A thumb presses this button 9 mm down to push the used tip off a pipette, normally with 8 N at most, but it must take a hard push of 30 N. It slides in a room at the handle's rear, whose floor is a step at height 0 and whose top edge is at 11 mm; measured from the plunger's axis, the room runs from a flat front wall at 11.75 mm, 17.2 mm wide, to a round back of 6.7 mm radius at 27.35 mm, and below the step the back is at 26.2 mm. A knurled 3 mm steel pushrod stands 18.8 mm from that axis with its top, chamfered to a flat 2.4 mm across, at 19 mm, and round it a return spring, 3.4 mm inside and 4.2 mm outside, pushes the button up at 12 mm with 1.3 to 2 N; it is wiped with ethanol, and 20,000 are made yearly.

The step in the room can end the stroke, so the skirt's lower edge rests 9 mm above it and overlaps it by 0.9 mm at the back. At rest the skirt still reaches 2 mm into the room. The skirt has 0.25 to 0.4 mm of play in the room, which guides it.

The top slopes 9° down toward the back. Even there its flat ends about 0.5 mm above the handle's edge when fully pressed, so the thumb can follow.

A boss inside takes the pushrod in a 2.94 mm bore, 7 mm deep. The thumb's force goes straight into the rod's end: 30 N / 4.5 mm² = 7 MPa. The press fit only has to hold the spring's 2 N. The boss's lower face, 5.1 mm across, seats the spring.

Acetal slides well and stands ethanol. It is moulded as a shell with walls of about 1.5 mm and a 1.8 mm top.

The part in CadQuery (millimetres):

```python
"""Ejector button, drawn at rest.

Z is the plunger's axis, with the step in the room at Z = 74, and +X points to the handle's rear.
"""

import cadquery as cq

ROD_D = 3
NECK_X = 11.6
EJECTOR_X = 18.8
PUSHROD_TOP = 93
SKIRT_Z = 83
THRUST_Z = 86


def dee(z, front, half, back, r):
    """A section of the button or its hollow: flat in front, narrowing to a round back."""
    section = (
        cq.Workplane("XY", origin=(0, 0, z))
        .moveTo(front, half)
        .lineTo(back - 0.8 * r, r)
        .tangentArcPoint((back - 0.8 * r, -r), relative=False)
        .lineTo(front, -half)
        .close()
    )
    return section.val().fillet2D(1.2, section.vertices("<X").vals())


slope = cq.Workplane("XY", origin=(NECK_X, 0, 96.8)).transformed(rotate=(0, 9, 0))
above = slope.box(60, 40, 10, centered=(True, True, False))
above_hollow = slope.transformed(offset=(0, 0, -1.8)).box(60, 40, 10, centered=(True, True, False))

hollow = cq.Workplane(
    obj=cq.Solid.makeLoft([dee(SKIRT_Z, 13.5, 6.6, 25.5, 4.85), dee(98, 13.8, 6.25, 25.1, 4.55)])
).cut(above_hollow)

# its boss seats the spring
boss = cq.Workplane(obj=cq.Solid.makeCone(2.55, 2.7, 8.5, pnt=cq.Vector(EJECTOR_X, 0, THRUST_Z)))
bore = (
    cq.Workplane("XY", origin=(EJECTOR_X, 0, THRUST_Z))
    .circle(ROD_D / 2 - 0.03)
    .extrude(PUSHROD_TOP - THRUST_Z)
)

button = (
    cq.Workplane(
        obj=cq.Solid.makeLoft([dee(SKIRT_Z, 12, 8.3, 26.95, 6.35), dee(98, 12.3, 7.95, 26.55, 6.05)])
    )
    .cut(above)
    .faces(">Z")
    .edges()
    .fillet(1)
    .cut(hollow)
    .union(boss)
    .cut(bore)
)

result = button
```
